At 2,650 rpm this shaft drives the wave generator of a robot joint, with 0.7 N m and 80 N of thrust either way in a knock. Counting from the gear-side face of its upper bearing, plus toward the gear, two 10 x 15 x 4 bearings lie at -4 to 0 and -12 to -8 mm with the rotor's hub, bored 10 mm, between them, driven by a 1.5 x 3 mm pin at -6 mm and clamped by an M10 x 0.75 nut, 2.5 mm high, behind the lower one. The generator's 8 mm bore spans +1 to +9.5 mm, with two M3 set screws at +7.6 mm, 90 degrees apart, and an M8 x 0.75 nut 4 mm high above; a separate 4 mm sensing shaft runs through the middle at the output's speed, steadied at the tail by a sealed 4 x 7 x 2.5 bearing. Quantity: 300 a year.

Bearings and generator set the outside at 10 and 8 mm, and the sensing shaft makes it hollow. A 4.6 mm bore leaves 0.3 mm round that shaft. The torque is no trouble: 0.7 N m gives about 9 MPa in the 8 mm tube, at its run-out groove. Threads, thin walls and ground seats are what call for 42CrMo4.

A collar of 11.4 mm, 1 mm long, separates the upper bearing from the generator and passes thrust between them; it touches only the bearing's inner ring. The two main bearings, the rotor and the generator slide on from the two ends and are held by nuts.

The tail is bored 6.99 mm for the small bearing, with a shoulder that meets its outer ring only. The pin's hole is 2 mm deep and stops 0.7 mm short of the bore. Two flats 3.6 mm from the axis take the set screws and keep their burrs off the fit. The shaft is turned in two chuckings, and both seats are ground in one holding. A grinding wheel can't cut a sharp corner, and the radius it leaves against the collar could hold the upper bearing, whose own corner is only 0.15 mm, off it. So each seat has a run-out groove beside the collar, 1 mm wide and 0.2 mm deep; this leaves 3 mm of seat under the upper bearing, and the 8 mm tube keeps a wall of 1.5 mm there.

The part in build123d (millimetres):

```python
"""Motor shaft. Hollow, for the sensing shaft; M10 x 0.75 at its tail and M8 x 0.75 at its upper end.
z = 0 is the tail's end and z rises toward the gear; the brief's datum, the upper bearing's gear-side face, lies at z = 14.9."""

import math
from build123d import *

LEAD_IN = 0.5
EDGE = 0.3
CLOSE = 0.01  # play of the generator on its seat, and grip on the small bearing in the tail
HOUSING_L = 50
COLLAR_H = 6.5
OUT_SUNK = 1.8  # depth of the output bearing's face below the housing's end
RIB_H = 3.2
OUT_BEARING, BACK_BEARING = (35, 47, 7), (25, 37, 7)
HUB_STEP = BACK_BEARING[2] + RIB_H
DISC_T = 1
RING_W = 6
CUP_REACH = 17.5
WAVE_BORE = 8
WAVE_TOP = 10.4
SET_AT = 8.5
SET_ANGLES = (0, 90)
MOTOR_BEARING = (10, 15, 4)  # 6700-2RS
WALL_RIM_H = 3.1
BELL_HUB_L = 4
LAND_D = 11.4
KEY_PIN_D = 1.5
KEY_PIN_IN = 2
KEY_PLAY = 0.05
SHAFT_D, SHAFT_BORE, SHAFT_COLLAR_H = MOTOR_BEARING[0], 4.6, 1
SHAFT_TAIL = 2.9
SHAFT_FLAT, SHAFT_FLAT_W = 3.6, 3.6
SHAFT_RELIEF_W, SHAFT_RELIEF_DEPTH = 1, 0.2  # run-out for the grinding wheel, on each side of the collar
NUT_H = 4
PLATE_T = 5
COVER_H = 11
IDLER_BEARING = (17, 30, 7)
IDLER_SUNK = 1.3
CAP_T = 0.6
CAP_LAND_H = 0.2
ROD_BEARING = (4, 7, 2.5)  # MR74-2RS: steadies the sensing shaft and seals the motor shaft's bore
Z_IDLER = CAP_T + CAP_LAND_H
Z_COVER = Z_IDLER + IDLER_BEARING[2] - IDLER_SUNK
Z_PLATE = Z_COVER + COVER_H
Z_HOUSING = Z_PLATE + PLATE_T
Z_OPEN = Z_HOUSING + HOUSING_L + COLLAR_H - OUT_SUNK - OUT_BEARING[2]
Z_HUB = Z_OPEN - HUB_STEP
Z_CUP = Z_HUB - DISC_T
Z_SEAT = Z_CUP - CUP_REACH
Z_RING = Z_SEAT - RING_W
Z_UPPER = Z_RING - WALL_RIM_H
Z_LOWER = Z_UPPER - BELL_HUB_L - MOTOR_BEARING[2]
Z_SHAFT = Z_LOWER - SHAFT_TAIL
Z_KEY = Z_UPPER - BELL_HUB_L / 2


def chamfered(points):
    """Corners (diameter, z) of a turned contour as (radius, z); a third number chamfers that corner."""
    corners, out = [(p[0] / 2, p[1]) for p in points], []
    for k, (r, z) in enumerate(corners):
        if len(points[k]) == 2:
            out.append((r, z))
            continue
        for r1, z1 in (corners[k - 1], corners[(k + 1) % len(corners)]):
            share = points[k][2] / math.hypot(r1 - r, z1 - z)
            out.append((r + (r1 - r) * share, z + (z1 - z) * share))
    return [p for k, p in enumerate(out) if math.dist(p, out[k - 1]) > 1e-6]


def half_section(points):
    with BuildSketch(Plane.XZ) as sketch:
        with BuildLine():
            Polyline(*chamfered(points), close=True)
        make_face()
    return sketch.sketch


SHAFT_STEP = Z_UPPER + MOTOR_BEARING[2] - Z_SHAFT
SHAFT_WAVE = SHAFT_STEP + SHAFT_COLLAR_H
SHAFT_SET = Z_RING + SET_AT - Z_SHAFT
SHAFT_L = Z_RING + WAVE_TOP + NUT_H + LEAD_IN - Z_SHAFT
TAIL_BORE = ROD_BEARING[1] - CLOSE


def tail_bore():
    """Seat of the sensing shaft's bearing; its shoulder touches the outer ring only."""
    return [(TAIL_BORE, 0, EDGE), (TAIL_BORE, ROD_BEARING[2]), (TAIL_BORE - 0.8, ROD_BEARING[2]), (TAIL_BORE - 0.8, ROD_BEARING[2] + EDGE)]


bearing_neck, wave_neck = SHAFT_D - 2 * SHAFT_RELIEF_DEPTH, WAVE_BORE - CLOSE - 2 * SHAFT_RELIEF_DEPTH
outside = [(SHAFT_D, 0, EDGE), (SHAFT_D, SHAFT_STEP - SHAFT_RELIEF_W), (bearing_neck, SHAFT_STEP - SHAFT_RELIEF_W), (bearing_neck, SHAFT_STEP), (LAND_D, SHAFT_STEP), (LAND_D, SHAFT_WAVE),
           (wave_neck, SHAFT_WAVE), (wave_neck, SHAFT_WAVE + SHAFT_RELIEF_W), (WAVE_BORE - CLOSE, SHAFT_WAVE + SHAFT_RELIEF_W), (WAVE_BORE - CLOSE, SHAFT_L, LEAD_IN)]
inside = [(SHAFT_BORE, SHAFT_L), (SHAFT_BORE, ROD_BEARING[2] + EDGE), *reversed(tail_bore())]
with BuildPart() as shaft:
    revolve(half_section(outside + inside), Axis.Z)
    for angle in SET_ANGLES:
        with Locations(Rot(0, 0, angle) * Pos(SHAFT_FLAT, 0, SHAFT_SET)):
            Box(SHAFT_D, SHAFT_D, SHAFT_FLAT_W, align=(Align.MIN, Align.CENTER, Align.CENTER), mode=Mode.SUBTRACT)
    with Locations(Location((SHAFT_D / 2, 0, Z_KEY - Z_SHAFT), (0, 90, 0))):
        Hole((KEY_PIN_D + KEY_PLAY) / 2, KEY_PIN_IN)

result = shaft.part
```
